Plastic sliders guide a film carriage on its mast, and each is clamped by two M6 screws that come through from behind. This part receives the screws on the slider's front face, where no spanner reaches. The face is 50 mm high and 38 mm wide. The screws lie 26 mm apart in height, centred on it, 10 mm from its inner edge, and stand 8 mm out of it. A second slider begins 6 mm beyond that edge. At both ends of the travel, a rubber buffer must meet the slider's end and nothing else. Each screw is drawn up to 3 kN. Four are used per machine, 1,600 a year.

With no room for a spanner, both threads go into one plate: each screw keeps it from turning while the other is tightened. It is S235, 6 mm thick, laser-cut, tapped M6 twice and zinc plated. The thickness gives one diameter of thread, and the screws' ends stand 2 mm through.

The plate also spreads the clamping force over the plastic. At 20 × 46 mm, less the screw holes, it bears on about 850 mm², so 6,000 N press with 7 MPa. Its 20 mm width is centred on the screws and ends flush with the slider's inner edge, which keeps the 6 mm gap to the next one. At 46 mm high, it stays 2 mm short of the slider at each end, so the buffers touch only the slider. It is symmetrical, and can't be fitted the wrong way round.

The model, in FreeCAD:

```python
"""Slider plate."""

import FreeCAD as App
import Part
from FreeCAD import Vector

BACK = Vector(0, 1, 0)
SIDES = (1, -1)
SLIDER_SCREW_PITCH = 26
SLIDER_PLATE = (20, 6, 46)

width, thickness, height = SLIDER_PLATE
plate = Part.makeBox(width, thickness, height, Vector(-width / 2, -thickness, -height / 2))
holes = [
    Part.makeCylinder(6 / 2, thickness + 2, Vector(0, -thickness - 1, s * SLIDER_SCREW_PITCH / 2), BACK)
    for s in SIDES
]

result = plate.cut(holes)
Part.show(result)
```
